This shaft takes the drive for a robot's tool axis across its wrist, from a belt pulley to a bevel pinion. Distances are from the pulley end.

- Pulley: 8 mm bore with a 2 mm keyway, at 0–9 mm.
- Bearings: two of 8 × 19 × 6, at 15–21 mm and 89–95 mm. The first floats in its housing; the second locates the shaft.
- Lip seal for a 10 mm shaft at 80–87 mm, pushed on from the pinion end.
- Bevel pinion: 6 mm bore, at 95–111 mm, with a 2 mm cross hole at 100 mm. Its tooth force acts at 109 mm, 6.5 mm off the axis.
- Between the bearings the shaft passes through a 17 mm bore.
- Torque: 0.96 N m continuous, 1.6 N m peak, at up to 1,500 rpm, reversing.
- 1,000 a year.

The pinion end decides the material. At peak the teeth push with 1,600 / 6.5 = 250 N, 9 mm from the cross hole. There the 6 mm seat keeps a section modulus of only 21 − 12 = 9 mm³, so bending reaches about 250 MPa and reverses every turn. The edge of the hole raises that about 1.9 times, to 475 MPa. That calls for 42CrMo4, quenched and tempered to 1,100 MPa: it bears about 550 MPa reversing, and soft bar only some 350 MPa.

The shaft is turned from both ends of 12 mm bright bar, 111 mm long. The full 12 mm stays between the floating bearing and the seal: it is stiff, and clears the 17 mm bore by 2.5 mm. Only its first millimetre, at 21–22 mm, is turned down to 10 mm, as the shoulder for the floating bearing: the inner ring is only about 11 mm across, so a 12 mm face would reach 0.5 mm past it and could rub on the bearing's shield.

Toward the pinion the diameters step down to 10 mm for the seal, 8 mm for the bearing and 6 mm for the pinion, so all three slide on from that end. A small taper before the 10 mm surface lets the seal's lip ride up unhurt. The bearing journals and the seal surface are ground.

The pulley end is 8 mm with a seat for a 2 × 2 × 8 key. A 2 mm reamed cross hole pins the pinion.

CAD program (OpenSCAD, mm):

```openscad
// Cross shaft, along z. Its pulley end is at z = -170, so a distance from that end is z + 170.

$fn = 96;
eps = 0.01;

PLAY = 0.04;
LEAD_IN = 0.5;
BEARING_FIT = 0.008;  // k5 and m5 journals, N7 bores
KEY_WIDTH = 2;  // DIN 6885 key for a shaft of 8
KEY_RISE = 0.4;  // the share that stands proud
KEY_LENGTH = 8;
KEY_FIT = 0.02;  // a key sits so much tight in its P9 seat, and so much free in its hub
TWIST_BELT = [-170, -161];
CROSS_BEARING = [8, 19, 6];
CROSS_BEARINGS = [-81, -155];
CROSS_SEAL = [10, 19, 7];
CROSS_SEAL_AT = -90;

// The bevel pinion's seat, and its cross pin
CROSS_NOSE = [6, -75, -59];
BEVEL_PIN = [2, 12];
BEVEL_PIN_AT = -70;

CROSS_SHOULDER = [10, CROSS_BEARINGS[1] + CROSS_BEARING[2] + 1];  // diameter and end of the step that meets only the floating bearing's inner ring

pulley_d = CROSS_BEARING[0] - PLAY / 2;
journal_d = CROSS_BEARING[0] + BEARING_FIT;
body_d = 12;
nose_d = CROSS_NOSE[0] - PLAY / 2;

// (diameter, level) points
CROSS_SHAFT_PROFILE = [
    [pulley_d - 2 * LEAD_IN, TWIST_BELT[0]],
    [pulley_d, TWIST_BELT[0] + LEAD_IN],
    [pulley_d, CROSS_BEARINGS[1] - 1],
    [journal_d, CROSS_BEARINGS[1] - 1],
    [journal_d, CROSS_BEARINGS[1] + CROSS_BEARING[2]],
    [CROSS_SHOULDER[0], CROSS_BEARINGS[1] + CROSS_BEARING[2]],
    [CROSS_SHOULDER[0], CROSS_SHOULDER[1]],
    [body_d, CROSS_SHOULDER[1]],
    [body_d, CROSS_SEAL_AT - 2],
    [CROSS_SEAL[0], CROSS_SEAL_AT - 2],
    [CROSS_SEAL[0], CROSS_BEARINGS[0] - 1.2],  // the lead-in for the seal's lip
    [CROSS_SEAL[0] - 0.8, CROSS_BEARINGS[0]],
    [journal_d, CROSS_BEARINGS[0]],
    [journal_d, CROSS_NOSE[1]],
    [nose_d, CROSS_NOSE[1]],
    [nose_d, CROSS_NOSE[2] - LEAD_IN],
    [nose_d - 2 * LEAD_IN, CROSS_NOSE[2]]
];
CROSS_KEY = [CROSS_BEARING[0], TWIST_BELT[0] + 5];

// Revolves a piece about z from its outside profile.
module lathed(outside)
    rotate_extrude()
        polygon([
            [0, outside[0][1]],
            for (p = outside) [p[0] / 2, p[1]],
            [0, outside[len(outside) - 1][1]]
        ]);

function key_top(shaft) = shaft / 2 + KEY_RISE * KEY_WIDTH;

module key_seat(shaft, level) {
    r = KEY_WIDTH / 2;
    floor_x = key_top(shaft) - KEY_WIDTH;
    hull()
        for (side = [-1, 1])
            translate([floor_x, 0, level + side * (KEY_LENGTH / 2 - r)])
                rotate([0, 90, 0])
                    cylinder(r = r - KEY_FIT / 2, h = shaft - floor_x);
}

difference() {
    lathed(CROSS_SHAFT_PROFILE);
    key_seat(CROSS_KEY[0], CROSS_KEY[1]);
    translate([0, 0, BEVEL_PIN_AT])
        rotate([0, 90, 0])
            cylinder(d = BEVEL_PIN[0], h = 2 * CROSS_NOSE[0] + 2 * eps, center = true);
}
```
